Pressing this cap with a thumb makes a toy dog walk, so it has to pass the push on to a small switch and must never come out of the handle. Measured outward from the tip of the switch's 3.4 mm plunger, the handle's guide hole, 8.2 mm across, runs from 1.5 mm to the outer surface at 4.55 mm; behind it the handle is 11.4 mm high inside. The plunger travels 0.25 mm, a child may press with 50 N, a small thumb should find the cap by touch, and the yearly need is 100,000.

The cap is trapped rather than fastened. A flange of 9.4 mm lies behind the 8.2 mm hole, so it can't be pulled out once the handle is closed. The flange is 0.8 mm thick and leaves 0.3 mm to the guide, so the plunger isn't held down.

The cap is 8 mm across and 8.55 mm long, so it stands 4 mm proud for the thumb, with its edge rounded to 0.8 mm.

It is moulded hollow in ABS, with walls of about 1.2 mm and a 1.4 mm top, to keep sink marks small. A central stem carries the push. It stands 0.4 mm beyond the flange, so it meets the plunger first and in the middle. At its 2.2 mm tip, 50 N gives 13 MPa. Its root is 2.4 mm thick, more than the 1.4 mm top it stands on, so a shallow sink mark can still show in the middle of the cap's face; it doesn't hinder the push.

CAD program (CadQuery, mm):

```python
"""Button."""

import math
import cadquery as cq

WALL = 1.4
DRAFT = 0.8
HANDLE = (72, 47.5, 14)
BUTTON_D = 8
BUTTON_PROUD = 4
HANDLE_BOARD = (18, 9.2, 1)
HANDLE_BOARD_R = 15.1
TACT = (6, 2.3)
TACT_PLUNGER = (3.4, 0.8)
BUTTON_FLANGE = (9.4, 0.8)
BUTTON_STEM = 0.4


def peg(z0, z1, d, draft=DRAFT):
    """A round boss or hole of diameter d at z0 that narrows toward z1."""
    high = abs(z1 - z0)
    tip_r = d / 2 - high * math.tan(math.radians(draft))
    return cq.Workplane(
        obj=cq.Solid.makeCone(
            d / 2, tip_r, high, cq.Vector(0, 0, z0), cq.Vector(0, 0, math.copysign(1, z1 - z0))
        )
    )


ARC_R = HANDLE[1] / 2
BUTTON_R = HANDLE_BOARD_R + HANDLE_BOARD[2] + TACT[1] + TACT_PLUNGER[1]

long, (d, thick) = ARC_R + BUTTON_PROUD - BUTTON_R, BUTTON_FLANGE
button = (
    cq.Workplane("XY", origin=(0, 0, BUTTON_STEM))
    .circle(d / 2)
    .extrude(thick)
    .union(peg(BUTTON_STEM + thick, long, BUTTON_D, 0.6))
    .faces(">Z")
    .edges()
    .fillet(0.8)
    .cut(peg(BUTTON_STEM, long - WALL, BUTTON_D - 2.4))
    .union(peg(long - WALL, 0, 2.4))
)

result = button
```
